Under a breaker truck, one block takes the racking screw's push and guides the truck along two fixed rods. Datum: the screw's axis and your front face, x forward.

- The pan's underside is 28 above the axis. Four M8 screws come down through it at x -10 and -30, y ±27.
- The screw's nut is 32 across, its body 40 long. A flange behind it takes M5 screws at y ±21.
- The rods are ground steel, 15.94 across, at y ±46, greased. Travel is 200.
- An upright interlock rod, 10 across, drops 5 into a notch in the left guide rod at x -13, y -46.
- In the test position two 6 mm pins rest on your front face at y ±61.

Racking takes 1,200 N. A crank forced against the dropped interlock rod gives about 9 kN.

The floor is 32 below the axis, and a switch begins at y 69 on the right. 1,500 a year.

Two greased steel rods slide in this part, so I make it of cast iron. Its graphite lets them run directly in 16 mm bores, with 0.06 of play and no bushes. It is sawn from bar to 130 x 50 x 40, then drilled and bored, and blackened.

The 40 along the rods matches the nut's body. The 130 across lets the front face reach past the two pins, which end at y ±64. The 50 in height leaves 6 under the nut's bore and 10 to the floor.

The interlock rod's hole starts at the top and opens into the left rod's bore. Above that bore, 20 of iron guide it. A forced crank presses it there with 9,000 N / (10 × 20 mm) = 45 MPa on average. The notch pushes at the rod's tip, 12.5 below the middle of this guide, so the lower edge takes 45 × (1 + 6 × 12.5 / 20) = 214 MPa. Cast iron bears that too: it crushes at 600 MPa or more.

The four M8 threads are blind, 16 deep, and lie between the nut's bore and the rods' bores. Two M5 threads in the rear face hold the nut.

The model, in OpenSCAD:

```openscad
// Guide block. x runs forward and z up; the screw's axis meets the front face at x = 278, y = 0, z = 32.

$fn = 96;

SIDES = [-1, 1];
SHEET = 3;
TRUCK_TOP = 63;
RACK_Z = 32;
GUIDE_X = [238, 278];
GUIDE_HALF = 65;
GUIDE_HIGH = 50;
GUIDE_Y = 46;
GUIDE_D = 16;
GUIDE_BOLTS = [for (x = [248, 268], s = SIDES) [x, s * 27]];
NUT_D = 32;
NUT_SCREW_Y = 21;
FEELER_X = 265;
FEELER_D = 10;

top = TRUCK_TOP - SHEET;
guide_long = GUIDE_X[1] - GUIDE_X[0];
eps = 0.01;

// A hole down from the top face at a point [x, y].
module hole_down(d, depth, point) {
    translate([point[0], point[1], top - depth])
        cylinder(d = d, h = depth + eps);
}

// A hole along +x from the block's rear face, at the height of the screw's axis.
module hole_front(d, depth, y) {
    translate([GUIDE_X[0] - eps, y, RACK_Z])
        rotate([0, 90, 0])
            cylinder(d = d, h = depth + eps);
}

// A hole along x through the whole block.
module through(d, y) {
    hole_front(d, guide_long + eps, y);
}

module guide() {
    difference() {
        translate([GUIDE_X[0], -GUIDE_HALF, top - GUIDE_HIGH])
            cube([guide_long, 2 * GUIDE_HALF, GUIDE_HIGH]);

        through(NUT_D, 0);
        for (s = SIDES) through(GUIDE_D, s * GUIDE_Y);
        for (point = GUIDE_BOLTS) hole_down(8, 16, point);
        for (s = SIDES) hole_front(5, 12, s * NUT_SCREW_Y);
        hole_down(FEELER_D + 0.1, top - RACK_Z, [FEELER_X, -GUIDE_Y]);
    }
}

guide();
```
